Background: a small industrial computer is pushed into a laboratory cabinet from behind and stands on the cabinet floor. One part has to hold it in place and close the gap round it, while its sockets stay within reach. 200 a year.

Measure from the computer's centre line and from the floor:

- The opening in the cabinet's back is 99 mm wide and reaches from the floor to 334 mm.
- The back has captive M4 nuts at 60 mm to either side, 25 and 305 mm up.
- The computer is 95 wide, 330 high and weighs 5.5 kg. Its rear face lies flush with the back's outer face, with M4 threads at 38 mm to either side, 15 and 315 mm up.
- Sockets and vents lie within 27 mm of the centre line, from 50 to 264 mm up. The video plug's hood is 34 mm wide and 16 mm high, and its socket lies 18 mm to one side.
- The computer must not slide when the trolley is rolled or bumped.
- People plug leads in here by feel.

Since the computer's rear face is flush with the cabinet's back, a flat frame can lie on both. No bends are needed. It is laser cut from 1.52 mm DC01 steel and zinc plated.

The frame is 138 x 340 mm. It overlaps the opening by 19.5 mm at each side, enough for the screws into the back, and by 8 mm at the top. Its lower edge is 2 mm above the floor line.

The window is 80 x 270 mm, from 30 to 300 mm up. That leaves at least 13 mm beside sockets and vents, and strips above and below for the computer's own screws. The video plug's hood sets the width. It reaches 18 + 17 = 35 mm from the centre line, right to the edge of a 70 mm window: there it has no clearance, and may not go home. 80 mm leaves 5 mm beside the hood, and the frame still laps the computer by 7.5 mm at each side. All eight holes are 4.5 mm for M4.

The computer's weight stays on the floor; the frame only stops it sliding. It is screwed to the computer first, and the two go in together.

The outer rim on both faces, and the window on the outside, have a 0.3 mm chamfer, because hands work here unseen.

The model, in CadQuery:

```python
"""Port cover, lying flat with its outer face up: x from the computer's centre line, y up from the floor (z in the screw lists), z out from the cabinet's back."""

import cadquery as cq

BRACKET_T = 1.52
EDGE_BREAK = 0.3  # a dressed panel has this chamfer on the cut edges that a hand meets; undressed, it is the blank
CLEAR = {3: 3.4, 4: 4.5, 5: 5.5, 6: 6.6}
PORT_SCREWS = [(x, z) for x in (-60, 60) for z in (25, 305)]


def oblong(length, width, radius, y):
    """A sheet-thick plate with round corners, centred on (0, y)."""
    return (
        cq.Workplane("XY", origin=(0, y, 0))
        .box(length, width, BRACKET_T, centered=(True, True, False))
        .edges("|Z")
        .fillet(radius)
    )


COMPUTER_SCREWS = [(x, z) for x in (-38, 38) for z in (15, 315)]
dressed = True

cover = oblong(138, 340, 4, 172)
if dressed:
    cover = cover.faces("<Z or >Z").edges().chamfer(EDGE_BREAK)

cover = cover.cut(oblong(80, 270, 4, 165))  # 5 clear of the video plug's hood
if dressed:
    window_rim = cq.selectors.BoxSelector((-41, 29, 1), (41, 301, 2), boundingbox=True)
    cover = cover.faces(">Z").edges(window_rim).chamfer(EDGE_BREAK)

screw_holes = (
    cq.Workplane("XY")
    .pushPoints(PORT_SCREWS + COMPUTER_SCREWS)
    .circle(CLEAR[4] / 2)
    .extrude(BRACKET_T)
)

result = cover.cut(screw_holes)
```
